- End stop for a vertical guide post of a lift: it must catch the post if the lift overruns upward.
- Datum: the post's lower end face, 30 mm across, with a central M8 thread 22 mm deep.
- The post rises in a housing bore of 40 mm, open below. The bore narrows to 34 mm at a shoulder 3 mm above the datum when the lift is at the top of its normal stroke.
- At the lowest point there are 42 mm of free height below the post.
- Load: the lift motor at its peak pulls 50 kN against four such stops, 12.5 kN each. This is rare.
- Some moisture and iron dust.
- 400 a year.

The disc has to pass the 40 mm bore and still catch a shoulder that starts at 34 mm. At 38 mm it has 1 mm of room all round and about 180 mm² of contact outside the bore's 0.4 mm chamfer, so 12.5 kN presses with some 68 MPa.

Thickness is what matters. The shoulder pushes on the rim while an M8 screw head holds the middle, so the disc bends like a plate. Across its diameter that is about 51 N m on a section 29 mm wide. At 8 mm the stress averages 164 MPa over that section, within S235's yield of 235. It peaks at the hole, where the plate formula gives about 370, so the hole's edge yields a little in a full catch. The disc still holds, for the whole section gives way only at some 109 N m. At 6 mm the average would be about 290 and the disc would dish.

The hole is a plain 9 mm clearance for the screw. A flat disc with one hole needs nothing beyond laser cutting, and zinc plating handles the damp. Disc and screw head together take 16 of the 42 mm below.

The model, in CadQuery:

```python
"""Stop washer. The face z = 0 lies on the post's lower end; z points down, away from the post."""

import cadquery as cq

STOP_WASHER = (38, 8)
CLEAR = {3: 3.4, 4: 4.5, 5: 5.5, 6: 6.6, 8: 9, 10: 11, 12: 13.5}


def washer(d, t, screw):
    return cq.Workplane("XY").circle(d / 2).circle(CLEAR[screw] / 2).extrude(t)


result = washer(*STOP_WASHER, 8)
```
